Please design the guard that closes the front of a plasma head over its belt drive. It sits on a flat plate 82 mm wide and 148 mm high. The spindle axis lies 48 mm above that plate's lower edge. Depths below are measured forward from the plate's face.

- M4 threads in the plate: 34 mm to each side, at 25 mm below and 91 mm above the axis.
- Belt wheel on the spindle: 70.4 mm across with its belt, from 1 to 9.5 mm.
- Motor pulley: flanges 52 mm across, 63.6 mm above the axis, from 0.5 to 10 mm. It shifts 1.5 mm up or down to tension the belt.
- Nose flange: 68 mm across, from 12 to 20 mm. It turns at 2,778 rpm and must come out forward with the guard in place.

The guard carries only its own weight on a robot. The drive runs at about 70 °C. Yearly need: 300.

This guard has to enclose belt and pulley yet let the spinning nose through. I mill it from 6061-T6 plate, 16 mm thick, and anodise it. At 300 a year a casting tool would hardly pay.

A pocket 11 mm deep from behind follows the belt's outline and leaves a 5 mm front wall. The pulley's front flange clears that wall by 1 mm. Round the spindle the pocket has a radius of 37.4 mm, 2.2 mm outside the belt. Round the pulley it has 30 mm, which leaves 4 mm, or 2.5 mm with the motor at the end of its travel.

The nose turns in a 69.5 mm bore. That gap of 0.75 mm is the only opening in the front, and the flange can still be drawn out through it.

Four M4 heads are sunk 4.4 mm deep outside the pocket, so nothing stands out beside the turning nose. The outer edges have 0.8 mm chamfers.

CAD program (CadQuery, mm):

```python
"""Front plate. The belt's guard; the nose's flange turns in its bore.

The origin is on the spindle axis in the guard's front face; y points up, and z runs back to the plate's face at z = 16.
"""

from math import asin, cos, pi, sin, sqrt
import cadquery as cq

SIDES = (-1, 1)
CLEAR = {3: 3.4, 4: 4.5, 5: 5.5}  # clearance holes
COUNTERBORE = {4: (8, 4.4), 5: (10, 5.4)}  # diameter, depth
SHEET = 1.52  # half the radius of the plate's upper corners, which the guard follows
GUN_W = 82
GUN_H = 148
AXIS_H = 48
FRONT_T = 16
FRONT_EDGE = 0.8
FRONT_WALL = 5
FRONT_SCREWS = [(s * 34, y) for s in SIDES for y in (-25, 91)]
NOSE_FLANGE_D = 68
NOSE_GAP = 0.75
BELT_PITCH = 3
BELT_TEETH = 104
RING_TEETH, PULLEY_TEETH = 72, 50
RING_R, PULLEY_R = (n * BELT_PITCH / (2 * pi) for n in (RING_TEETH, PULLEY_TEETH))
BELT_SPANS = BELT_TEETH * BELT_PITCH - pi * (RING_R + PULLEY_R)
MOTOR_Y = (BELT_SPANS + sqrt(BELT_SPANS**2 - 8 * (RING_R - PULLEY_R) ** 2)) / 4
PULLEY_FLANGE_D = 52


def counterbore(body, points, d):
    """Screw holes through the body, with their heads sunk in the face at z = 0."""
    head_d, head_depth = COUNTERBORE[d]
    through = cq.Workplane("XY").pushPoints(points).circle(CLEAR[d] / 2).extrude(FRONT_T)
    heads = cq.Workplane("XY").pushPoints(points).circle(head_d / 2).extrude(head_depth)
    return body.cut(through).cut(heads)


def belt_loop(lower, upper, z):
    """The outline round a circle on the spindle and one on the motor's shaft."""
    lean = asin((lower - upper) / MOTOR_Y)
    a, b = (lower * cos(lean), lower * sin(lean)), (upper * cos(lean), MOTOR_Y + upper * sin(lean))
    return (
        cq.Workplane("XY", origin=(0, 0, z))
        .moveTo(-a[0], a[1])
        .threePointArc((0, -lower), a)
        .lineTo(*b)
        .threePointArc((0, MOTOR_Y + upper), (-b[0], b[1]))
        .close()
    )


def belt_room():
    return belt_loop(RING_R + 3, PULLEY_FLANGE_D / 2 + 4, FRONT_WALL)


plate = (
    cq.Workplane("XY", origin=(0, GUN_H / 2 - AXIS_H, 0))
    .box(GUN_W, GUN_H, FRONT_T, centered=(True, True, False))
    .edges("|Z and >Y")
    .fillet(2 * SHEET)
    .faces("|Z")
    .edges()
    .chamfer(FRONT_EDGE)
)
plate = plate.cut(cq.Workplane("XY").circle(NOSE_FLANGE_D / 2 + NOSE_GAP).extrude(FRONT_T))
plate = plate.cut(belt_room().extrude(FRONT_T))
plate = counterbore(plate, FRONT_SCREWS, 4)

result = plate
```
